A robot's shoulder needs a solid end stop on the swinging arm, for the case where the drive pushes past its range.

Datum: the arm's mounting face, which is 12 mm of aluminium plate on another 12 mm aluminium wall. You may machine both. The neighbouring casting starts 3 mm from this face. In it runs a curved slot, 24 mm wide and 11 mm deep, with its middle at 85 mm radius from the joint axis.

At first contact, the slot's end is 21 mm along the arc from the stop's middle. That includes a polyurethane pad, 11 × 10 × 3 mm, glued to each end of the stop. Drive peak and arm weight together give 1,740 N m, or 20.5 kN at that radius, in either direction. We need 300 a year.

The load of 20.5 kN has to enter soft aluminium, so the stop is keyed into the plate and its screws only hold it down. I mill it from C45 and blacken it.

In plan it is a curved block at 85 mm radius, 16 mm wide and 36 mm long, so a 3 mm pad at each end makes up the 21 mm either side. It is 22 mm high: 9 mm sits in the plate and 13 mm stands out, which leaves 1 mm to the slot's floor. In the 24 mm slot it has 4 mm on each side.

The slot pushes about 8 mm above the plate. At the plate's face, less the two screw holes, bending gives 20,500 × 8 / 3,070 = 53 MPa, which is low for C45. Two M6 screws stand 20 mm apart, with their heads sunk 6.5 mm.

The part in build123d (millimetres):

```python
"""Shoulder dog, the arm's end stop.

It stands on the floor of its pocket at z = 0, so the arm's mounting face is at z = 9.
Its x points away from the joint axis, which is at x = -85.
"""

import math
from collections import namedtuple
from build123d import *

CLEAR = {3: 3.4, 4: 4.5, 5: 5.5, 6: 6.6, 8: 9, 10: 11}
HEAD_ROOM = {3: 6, 4: 8, 5: 9.5, 6: 11, 8: 14, 10: 18}
Dog = namedtuple("Dog", "r angle pocket screw")  # its place on the arm, the depth of its pocket, the length of its two M6
DOGS = {"shoulder": Dog(85, 243, 9, 30), "elbow": Dog(75.5, 253, 6, 20)}
DOG_L = 36
DOG_W = 16
DOG_R = 2.5
DOG_PROUD = 13
DOG_SCREWS = 20


def facing(turn):
    return lambda x=0, y=0, z=0: Pos(x, y, z) * turn


up = facing(Rot(0, 0, 0))


def raised(places, by):
    return [p * Pos(0, 0, by) for p in places]


def round_dog(axis, place, along):
    """The two places that lie so far along the dog's arc from its middle; their y points away from it."""
    r = DOGS[axis].r
    return [place * Pos(-r, 0) * Rot(0, 0, s * math.degrees(along / r)) * Pos(r, 0) * Rot(0, 0, 90 - 90 * s) for s in (1, -1)]


def peg(places, d, height, mode=Mode.ADD):
    with Locations(*places):
        Cylinder(d / 2, height, align=(Align.CENTER, Align.CENTER, Align.MIN), mode=mode)


def bore(places, d, depth, above=0.0, lead=0.0):
    peg(raised(places, -depth), d, depth + above, Mode.SUBTRACT)
    if lead:
        with Locations(*raised(places, -lead)):
            Cone(d / 2, d / 2 + lead, lead, align=(Align.CENTER, Align.CENTER, Align.MIN), mode=Mode.SUBTRACT)


def counterbored(places, d, grip, above):
    """Room for a screw whose head bears on the place."""
    bore(places, CLEAR[d], grip)
    bore(places, HEAD_ROOM[d], 0, above)


def sector(r, width, first, last, corner):
    """A curved strip with radial ends."""
    with BuildSketch() as face:
        with BuildLine():
            arcs = [CenterArc((0, 0), r + s * width / 2, first, last - first) for s in (-1, 1)]
            for end in (0, 1):
                Line(arcs[0] @ end, arcs[1] @ end)
        make_face()
        fillet(face.vertices(), corner)
    face = face.face()
    return face if face.normal_at().Z > 0 else -face


def dog_face(axis, play=0.0):
    r = DOGS[axis].r
    half = math.degrees((DOG_L / 2 + play) / r)
    return Pos(-r, 0) * sector(r, DOG_W + 2 * play, -half, half, DOG_R + play)


def dog_grip(axis):
    return DOGS[axis].pocket + DOG_PROUD - 6.5


axis = "shoulder"

with BuildPart() as dog:
    extrude(dog_face(axis), amount=DOGS[axis].pocket + DOG_PROUD)
    counterbored(round_dog(axis, up(z=dog_grip(axis)), DOG_SCREWS / 2), 6, dog_grip(axis), DOG_PROUD)

result = dog.part
```
